- A hand knob for a music stand. The same knob tightens the height clamp and both tilt joints.
- It carries an ISO 4017 M8 x 50 bolt, with a head 13 mm across flats and 5.3 mm high. The stud must stand out 28 mm.
- Datum: the outer face of the 16 mm washer on which the knob bears.
- In one place, a round body 40.5 mm in diameter crosses the stud at a right angle, 23.5 mm from axis to axis. It reaches 5.7 mm past the datum.
- In another, a flat sheet lies 39.5 mm from the stud's axis, and fingers need 15 mm between.
- Torque: 2 N m by hand, many times a day.
- Dark colour, indoor use.
- 3 per stand, 150,000 a year.

Fingers must give 2 N m in a narrow gap, so the grip has three lobes that reach about 21 mm from the axis. That leaves over 18 mm to the sheet.

A 13 mm stem holds the grip off the washer and carries it about 7 mm clear of the round body. The stem is 14 mm across at its end, so it bears fully on the washer.

I mould it in glass-filled nylon, PA6-GF30, over the hexagon bolt. The head's flats take the torque and the plastic locks it in lengthwise, so there is no insert to fit later. The head sits 22 mm up, which leaves the required 28 mm of stud.

The grip is 15 mm deep and hollow from behind, with 2.5 mm walls and a 1.6 mm rib to each flat. A solid grip would cool slowly and sink. A domed face covers the bolt's head.

The model, in CadQuery:

```python
"""Large knob."""

from math import asin, cos, pi, radians, sin, sqrt, tan
import cadquery as cq

LARGE_KNOB = dict(thread=8, flat=14.5, lobe=20.5, stem_d=14.5, stem=13, grip=15, dome=4.5, bolt=50, stud=28)
KNOB_WALL, KNOB_RIB = 2.5, 1.6
HEXAGON = {6: (10, 4, 5.2), 8: (13, 5.3, 6.8)}  # ISO 4017 and 4032: across flats, head, nut
DRAFT = 1


def turned(profile):
    """A solid of revolution about z, from corners (r, z)."""
    return cq.Workplane("XZ").polyline(profile).close().revolve(360, (0, 0, 0), (0, 1, 0))


def lobes(flat, lobe, corner):
    """A knob's outline: a triangle with its corners cut off."""
    half = (2 * flat - lobe) / sqrt(3)
    points = [
        (lobe * cos(a) - y * sin(a), lobe * sin(a) + y * cos(a))
        for a in (0, 2 * pi / 3, 4 * pi / 3)
        for y in (-half, half)
    ]
    return cq.Sketch().polygon(points + points[:1]).vertices().fillet(corner).reset()


def knob_coring(thread, flat, lobe, stem_d, stem, grip, dome, bolt, stud):  # hollow from behind, with a rib to each flat
    top, seat, head_r = stem + grip, bolt - stud, HEXAGON[thread][0] / sqrt(3) + KNOB_WALL - 0.5
    outline = lobes(flat - KNOB_WALL, lobe - KNOB_WALL, 1)
    for angle in (60, 180, 300):
        middle = (flat * cos(radians(angle)), flat * sin(radians(angle)))
        outline = outline.push([middle]).rect(2 * flat, KNOB_RIB, angle, mode="s").reset()
    outline = outline.circle(stem_d / 2, mode="s")
    core = turned([(0, stem), (stem_d / 2, stem), (stem_d / 2 + 0.3, seat - 2 * KNOB_WALL), (head_r, seat - KNOB_WALL), (head_r + 0.2, top), (0, top)])
    return (
        cq.Workplane("XY", origin=(0, 0, stem))
        .placeSketch(outline)
        .extrude(grip - KNOB_WALL, taper=DRAFT)
        .cut(core)
    )


def knob(thread, flat, lobe, stem_d, stem, grip, dome, bolt, stud):
    top, seat = stem + grip, bolt - stud
    handle = (
        cq.Workplane("XY", origin=(0, 0, stem))
        .placeSketch(lobes(flat, lobe, 2))
        .extrude(grip, taper=DRAFT)
        .faces(">Z")
        .edges()
        .fillet(1)
    )
    crown_r = flat - 1.6
    sphere_r = (crown_r**2 + dome**2) / (2 * dome)
    half_angle = asin(crown_r / sphere_r) / 2
    stem_and_crown = (
        cq.Workplane("XZ")
        .moveTo(0, 0)
        .lineTo(stem_d / 2 - stem * tan(radians(DRAFT)), 0)
        .lineTo(stem_d / 2, stem)
        .lineTo(crown_r, top)
        .threePointArc(
            (sphere_r * sin(half_angle), top + dome - sphere_r * (1 - cos(half_angle))),
            (0, top + dome),
        )
        .close()
        .revolve(360, (0, 0, 0), (0, 1, 0))
    )
    return (
        handle.union(stem_and_crown)
        .cut(knob_coring(thread, flat, lobe, stem_d, stem, grip, dome, bolt, stud))
        .cut(hex_bolt(thread, bolt).translate((0, 0, seat)))
    )


def hexagon(flats, height, chamfer_h):
    corner = flats / sqrt(3)
    return (
        cq.Workplane("XY")
        .polygon(6, 2 * corner)
        .extrude(height)
        .intersect(turned([(0, 0), (flats / 2 - 0.1, 0), (corner + 0.1, chamfer_h), (corner + 0.1, height - chamfer_h), (flats / 2 - 0.1, height), (0, height)]))
    )


def hex_bolt(thread, length):  # ISO 4017
    shank = cq.Workplane("XY").circle(thread / 2).extrude(-length).faces("<Z").chamfer(0.6)
    return hexagon(*HEXAGON[thread][:2], thread / 10).union(shank)


result = knob(**LARGE_KNOB)
```
